This strap clamps one journal of a tilting drum into its cradle and carries the vernier that reads the tilt.

Datum: the journal's axis and the plane of the two bolts.
- Journal: 160 mm diameter. The cradle holds its lower half and has a flat joint face level with the axis.
- Bolts: two M10, 101 mm either side of the axis, pulling up to 12.5 kN each. The strap must still squeeze after both are tight.
- Inward, the drum's graduated band, radius 88 mm, begins 11.5 mm from the bolt plane. Outward, a cover stands at 14 mm.
- Vernier: a curved strip 1.5 mm thick, 7 mm wide and 22° long, held by two M3 screws at ±8.5°. Its middle is 47° from the top, towards the rear bolt. Its outside must lie level with the band, and its edge right beside it.

Chips and coolant reach it. We need 600 a year.

The strap bends each time it is tightened, so I choose ductile iron, sand cast with draft and then milled. The ring is 13.5 mm thick over the journal and 27 mm wide, which leaves 0.5 mm to the cover. A sand casting of this width can be out by more than that 0.5 mm, so a face left as cast could foul the cover. The casting therefore has 2 mm of stock on that face, milled off to 13.5 mm from the bolt plane. The last 2 mm on the drum side is relieved to 90 mm radius to clear the band.

The joint face stops 0.8 mm short of the cradle's, so the bolts squeeze the journal before the faces can meet. The bolt holes are 11 mm, with 20 mm spot faces on the ears.

A milled notch with its floor at 86.5 mm radius puts the 1.5 mm vernier level with the band. It leaves 6.5 mm of iron over the journal, drilled through and tapped M3. At a screw hole the notched section is about 260 mm², so one bolt's pull gives 12,500 / 260 = 48 MPa, before bending.

The part in OpenSCAD (millimetres):

```openscad
// Vernier strap.

$fn = 96;
FN_LARGE = 240;
eps = 0.01;

DRAFT = 1;
BLEND = 3;
SIDE = 85;
CHEEK_IN = 57.5;
THRUST = 59.5;
JOURNAL_D = 160;
GROOVE_R = 90;
STRAP_R = 93.5;
EAR_X = 34;
EAR_Y = 111.5;
SPLIT = 0.8;
BOLT_Y = 101;
VERNIER_AT = -47;
VERNIER_ARC = 22;
VERNIER_W = 7;
VERNIER_T = 1.5;
VERNIER_SCREW = 8.5;
VERNIER_Z = 63.1;
VERNIER_CUT = 10;  // round ends of the strap's notch, in which the vernier lies level with the scale
BAND_R = 88;
VERNIER_R = BAND_R - VERNIER_T;

STRAP_W = SIDE - CHEEK_IN - 0.5;
BOLT_Z = (SIDE + CHEEK_IN - 0.5) / 2;
VERNIER_FLOOR = BOLT_Z - VERNIER_Z - VERNIER_W / 2 - 0.4;

CORNER_R = BLEND + 1;
EAR_SIDE = EAR_X + 1.5;
TAPER = DRAFT + 0.5;
EDGE_R = 2;
EDGE_STEPS = 8;
FACE_STOCK = 2;  // on the face towards the cover, milled off

// Section of the drafted, rounded rim: [inset from the outline, z], bottom to top
edge_z = STRAP_W / 2 - EDGE_R;
edge_in = edge_z * tan(TAPER) + EDGE_R / cos(TAPER);
upper_edge = [
    for (i = [0 : EDGE_STEPS])
        let (a = TAPER + (90 - TAPER) * i / EDGE_STEPS)
            [edge_in - EDGE_R * cos(a), edge_z + EDGE_R * sin(a)]
];
edge = concat(
    [for (i = [EDGE_STEPS : -1 : 0]) [upper_edge[i][0] + FACE_STOCK * tan(TAPER), -upper_edge[i][1] - FACE_STOCK]],
    [[0, 0]],
    upper_edge
);

module rod(d, start, end) {
    translate([0, 0, start]) cylinder(d = d, h = end - start);
}

// Round boss with the rim's section
module disc(r) {
    rotate_extrude()
        polygon(concat(
            [[0, -STRAP_W / 2 - FACE_STOCK]],
            [for (e = edge) [r - e[0], e[1]]],
            [[0, STRAP_W / 2]]
        ));
}

// Cutter that leaves the rim's section around an inner corner
module hollow(r) {
    top = STRAP_W / 2 + eps;
    rotate_extrude()
        polygon(concat(
            [[0, -top - FACE_STOCK], [r + edge[0][0], -top - FACE_STOCK]],
            [for (e = edge) [r + e[0], e[1]]],
            [[r + edge_in, top], [0, top]]
        ));
}

// Blend between the ear's side and the round of the strap
module ear_blend() {
    x = EAR_SIDE + CORNER_R;
    reach = STRAP_R + CORNER_R;
    centre = [x, sqrt(reach * reach - x * x)];
    depth = 3 * CORNER_R;
    difference() {
        translate([0, 0, -STRAP_W / 2 - FACE_STOCK])
            linear_extrude(STRAP_W + FACE_STOCK)
                polygon([centre, centre - [depth, 0], centre * (1 - depth / reach)]);
        translate(centre) hollow(CORNER_R);
    }
}

// Drafted from half its milled width, with stock towards the cover; +z faces the drum.
module strap_casting() {
    disc(STRAP_R, $fn = FN_LARGE);
    hull()
        for (x = [-1, 1], y = [-1, 1])
            translate([x * (EAR_SIDE - CORNER_R), y * (EAR_Y - CORNER_R), 0])
                disc(CORNER_R);
    ear_blend();
    mirror([0, 1, 0]) ear_blend();
}

module make_strap() {
    difference() {
        strap_casting();
        translate([SPLIT - 2 * EAR_Y, -2 * EAR_Y, -STRAP_W])
            cube([2 * EAR_Y, 4 * EAR_Y, 2 * STRAP_W]);
        // Milled face towards the cover
        translate([-2 * EAR_Y, -2 * EAR_Y, -1.5 * STRAP_W])
            cube([4 * EAR_Y, 4 * EAR_Y, STRAP_W]);
        rod(JOURNAL_D, -20, 20, $fn = FN_LARGE);
        rod(2 * GROOVE_R, BOLT_Z - THRUST, 20, $fn = FN_LARGE);
        for (y = [-BOLT_Y, BOLT_Y])
            translate([0, y, 0]) rotate([0, 90, 0]) {
                rod(11, 0, EAR_X + eps);
                rod(20, EAR_X, 60);
            }
    }
}

module vernier_notch() {
    translate([0, 0, VERNIER_FLOOR]) {
        rotate([0, 0, -VERNIER_AT - VERNIER_ARC / 2])
            rotate_extrude(angle = VERNIER_ARC, $fn = FN_LARGE)
                translate([VERNIER_R, 0]) square([VERNIER_CUT, STRAP_W]);
        for (side = [-1, 1])
            rotate([0, 0, side * VERNIER_ARC / 2 - VERNIER_AT])
                translate([VERNIER_R + VERNIER_CUT / 2, 0, 0])
                    cylinder(d = VERNIER_CUT, h = STRAP_W);
    }
}

module vernier_holes() {
    for (a = [-VERNIER_SCREW, VERNIER_SCREW])
        rotate([0, 0, a - VERNIER_AT])
            translate([VERNIER_R, 0, BOLT_Z - VERNIER_Z])
                rotate([0, 90, 0]) rod(3, -8, 1);
}

difference() {
    make_strap();
    vernier_notch();
    vernier_holes();
}
```
